At the far end of a linear slide the drive belt turns back round a free pulley. Please design that pulley.

The belt is HTD 8M, 30 mm wide, and its two runs are parallel with their pitch lines 71.3 mm apart. Allow for 784 N in each run, at 800 rpm. The pulley turns on two sealed 6002 bearings (15 x 32 x 9) whose outer faces are 38 mm apart, with a sleeve between their inner rings. Two guide flanges go on its faces, 32 mm apart; each has a 42.6 mm hole and four screw holes for M3 on a 52 mm circle. The fork round it is 44 mm wide inside. 200 a year, indoors in carton dust.

A pitch diameter of 71.3 mm is 28 teeth of 8 mm, so the rim is 69.9 mm across. The face is 32 mm, 1 mm wider than the belt on each side. Hubs of 42 mm centre the flanges and bring the length to 38 mm, which leaves 3 mm to each cheek of the fork.

The outer rings turn under a load that stands still, so they must be tight: the bore is 32 N7. It runs straight through, and each bearing stops against a circlip in a 33.7 mm groove. A straight bore lets both seats be cut in one chucking, so they are in line. The worst load is 2 × 784 / 2 = 784 N per bearing, which a 6002 takes easily.

I turn it from 6061-T6 to keep it light, since it is sped up with every move, and then mill the teeth. Each face has four M3 threads, 8 mm deep.

CAD program (CadQuery, mm):

```python
"""Idler pulley."""

import math
import cadquery as cq

PITCH = {3: 0.5, 4: 0.7, 5: 0.8, 6: 1, 8: 1.25}  # ISO metric coarse
LEAD_IN = 0.5  # chamfer of bores, seats and shaft ends
N7 = -0.02


def polar(r, angle):
    return r * math.cos(math.radians(angle)), r * math.sin(math.radians(angle))


MAIN_PITCH, MAIN_TEETH, MAIN_W = 8, 28, 30  # HTD 8M, lead 224, tensioned to 400 N; the drive adds up to 384 N
MAIN_FORM = (0.69, 1.55, 2.45, 0.85)  # land inside and back outside the pitch line, tooth radius, its centre under the land; a tooth is one arc
LEAD = MAIN_PITCH * MAIN_TEETH
MAIN_R = LEAD / (2 * math.pi)
IDLER_BEARING = (15, 32, 9, 20.4)  # 6002: bore, outside, width, inner ring
PULLEY_D = 2 * (MAIN_R - MAIN_FORM[0])
PULLEY_FACE, HUB_D, PULLEY_L = MAIN_W + 2, 42, MAIN_W + 8
GROOVE_R, GROOVE_SUNK, GROOVE_FLARE = 2.6, 0.85, 3.1  # HTD 8M groove: root radius, its centre under the rim, half the mouth
FLANGE_SCREW_R = 26
BORE_CLIPS = {32: (1.2, 33.7, 1.3, 5.4, 3.2, 2.5, 6.6), 47: (1.75, 49.5, 1.85, 6.4, 4.4, 2.5, 7.3)}  # DIN 472: thickness, groove, its width, lug, ring, hole, gap
FLANGE_SCREWS = [polar(FLANGE_SCREW_R, 45 + 90 * k) for k in range(4)]
SCREW_D, SCREW_DEPTH = 3, 8


def toothed_blank():
    """The toothed rim with its hubs and flange holes, before it is bored."""
    root = PULLEY_D / 2 - GROOVE_SUNK
    groove = (
        cq.Workplane("XY")
        .workplane(offset=-PULLEY_FACE / 2)
        .moveTo(PULLEY_D / 2 + 1, -GROOVE_FLARE - 0.6)
        .lineTo(root, -GROOVE_R)
        .threePointArc((root - GROOVE_R, 0), (root, GROOVE_R))
        .lineTo(PULLEY_D / 2 + 1, GROOVE_FLARE + 0.6)
        .close()
        .extrude(PULLEY_FACE)
        .val()
    )
    grooves = (
        cq.Workplane("XY")
        .polarArray(0, 0, 360, MAIN_TEETH)
        .eachpoint(lambda loc: groove.moved(loc), useLocalCoordinates=True)
    )
    # tapped holes, with room for chips under the thread
    holes = (
        cq.Workplane("XY")
        .workplane(offset=PULLEY_FACE / 2)
        .pushPoints(FLANGE_SCREWS)
        .circle(SCREW_D / 2)
        .extrude(-SCREW_DEPTH)
        .pushPoints(FLANGE_SCREWS)
        .circle((SCREW_D - PITCH[SCREW_D]) / 2)
        .extrude(-(SCREW_DEPTH + 3 * PITCH[SCREW_D]))
    )
    return (
        cq.Workplane("XY")
        .circle(PULLEY_D / 2)
        .extrude(PULLEY_FACE / 2, both=True)
        .cut(grooves)
        .union(cq.Workplane("XY").circle(HUB_D / 2).extrude(PULLEY_L / 2, both=True))
        .cut(holes)
        .cut(holes.mirror("XY"))
    )


_, groove_d, groove_w, *_ = BORE_CLIPS[32]
stop = PULLEY_L / 2 - IDLER_BEARING[2]
seat_r = (IDLER_BEARING[1] + N7) / 2  # 32 N7 for both 6002 bearings

# half of the bore: lead-in, bearing seat and clip groove
seat = (
    cq.Workplane("XZ")
    .polyline([
        (0, 0),
        (seat_r, 0),
        (seat_r, stop - groove_w),
        (groove_d / 2, stop - groove_w),
        (groove_d / 2, stop),
        (seat_r, stop),
        (seat_r, PULLEY_L / 2 - LEAD_IN),
        (seat_r + LEAD_IN, PULLEY_L / 2),
        (0, PULLEY_L / 2),
    ])
    .close()
    .revolve(360, (0, 0, 0), (0, 1, 0))
)

pulley = toothed_blank().cut(seat.rotate((0, 0, 0), (0, 1, 0), 180)).cut(seat)

result = pulley
```
